Under the battery of a tracked robot, the hull's floor is only 2 mm steel, and stones will hit it. I want two identical stiffeners there, 300 a year, which also carry the battery.

They run fore and aft, 110 mm each side of the centre line, between two upright steel bulkheads whose faces are 304 mm apart. Floor and bulkheads can be welded to. The 25 kg battery stands on one foam pad per stiffener, 280 x 30 mm, squeezed to 3.5 mm. Its underside must be at least 20 mm above the floor, so that a dent doesn't reach it, and no more than 30 mm.

If the laden machine grounds on a stone, count on 900 N at the middle of one stiffener. The hull is closed and dry, and is painted after welding.

An inverted channel gives the pad a flat top and the floor two welded edges. I fold it from laser-cut 2 mm S235, 40 mm wide and 20 mm high. That puts the battery 23.5 mm above the floor on its squeezed pad.

It is 304 mm long, so that both ends reach the bulkheads and can be welded to them. The 40 mm back supports the 30 mm pad across its full width.

For the grounding load I ignore the help of the floor and the fixed ends: 900 x 304 / 4 = 68 Nm. The channel's section modulus is about 400 mm³, so the stress is about 170 MPa, below the 235 MPa yield. S235 is therefore enough. There are no holes, because nothing is screwed to it.

The model, in FreeCAD:

```python
"""Belly rib. From bulkhead to bulkhead: stiffens the belly, and holds the battery clear of a dent."""

import FreeCAD as App
import Part
from FreeCAD import Vector

BEND_R = {1.5: 2, 2: 2, 2.5: 3, 3: 3, 5: 6}  # inside radius by thickness
BED_WIDTH, BED_HEIGHT, BED_T = 40, 20, 2  # the channel's outside width and height, and its sheet's thickness
BULKHEAD_X = (-680, -376)


def block(length, width, bottom, top, radius):
    """A block along x, centred on the origin in plan, with its two long top edges rounded."""
    box = Part.makeBox(length, width, top - bottom, Vector(-length / 2, -width / 2, bottom))
    edges = [
        e for e in box.Edges
        if abs(e.CenterOfMass.z - top) < 1e-6 and abs(abs(e.CenterOfMass.y) - width / 2) < 1e-6
    ]
    return box.makeFillet(radius, edges)


def channel(width, depth, t, length):
    """A channel whose back lies at height 0 and whose legs hang down."""
    outside = block(length, width, -depth, 0, BEND_R[t] + t)
    inside = block(length, width - 2 * t, -depth, -t, BEND_R[t])
    return outside.cut(inside)


length = BULKHEAD_X[1] - BULKHEAD_X[0]

rib = channel(BED_WIDTH, BED_HEIGHT, BED_T, length)

result = rib
Part.show(result)
```
